- One washer for two jobs in a towing vehicle, each under an M8 screw on the washer's axis.
- Drive wheel, two places: holds the wheel on its axle, with a pair of wedge lock washers, 13.5 mm across, between it and the screw head. Wheel bore 20 mm, hub face 44 mm in diameter; the axle ends 1 mm inside that face.
- Hanging posts, eight places: clamps a post to an 8 mm plate with a 14 mm hole. The post's spigot ends 1 mm below the plate's top.
- Room at the posts: a 62 mm round flange has its centre 48 mm away, and a cover lies 10 mm above the plate. The screw head is 4.4 mm high.
- Load: 400 N of side force from a wheel, besides the screw's clamping force.
- Indoors. 2,000 a year.

Both places ask for the same thing: bridge a hole, and press on the piece around it and not on the shaft end inside. One size therefore serves all ten places.

The outside is 32 mm. That overlaps the 20 mm wheel bore by 6 mm all round, and still passes the neighbouring flange by 48 − 31 − 16 = 1 mm. The bore is 9 mm for the M8 screw.

At 4 mm thick, washer and screw head stand 8.4 mm above the plate, 1.6 mm under the cover. The wheel's side force is small: 400 / (π × 13.5 × 4) = 2.4 MPa in shear at the rim of the lock washers. Clamping loads the washer more, so the tightening torque has to be settled by test.

A flat ring in S235 is cut by laser with no tool. It is tumbled to take off the burr, which would spoil the seat, and then zinc plated.

CAD program (CadQuery, mm):

```python
"""End washer."""

import cadquery as cq

CLEAR = {3: 3.4, 4: 4.5, 5: 5.5, 6: 6.6, 8: 9, 10: 11}
END_WASHER_D = 32
END_WASHER_T = 4

bore = CLEAR[8]
outside = END_WASHER_D
height = END_WASHER_T

result = (
    cq.Workplane("XY")
    .circle(outside / 2)
    .circle(bore / 2)
    .extrude(height)
)
```
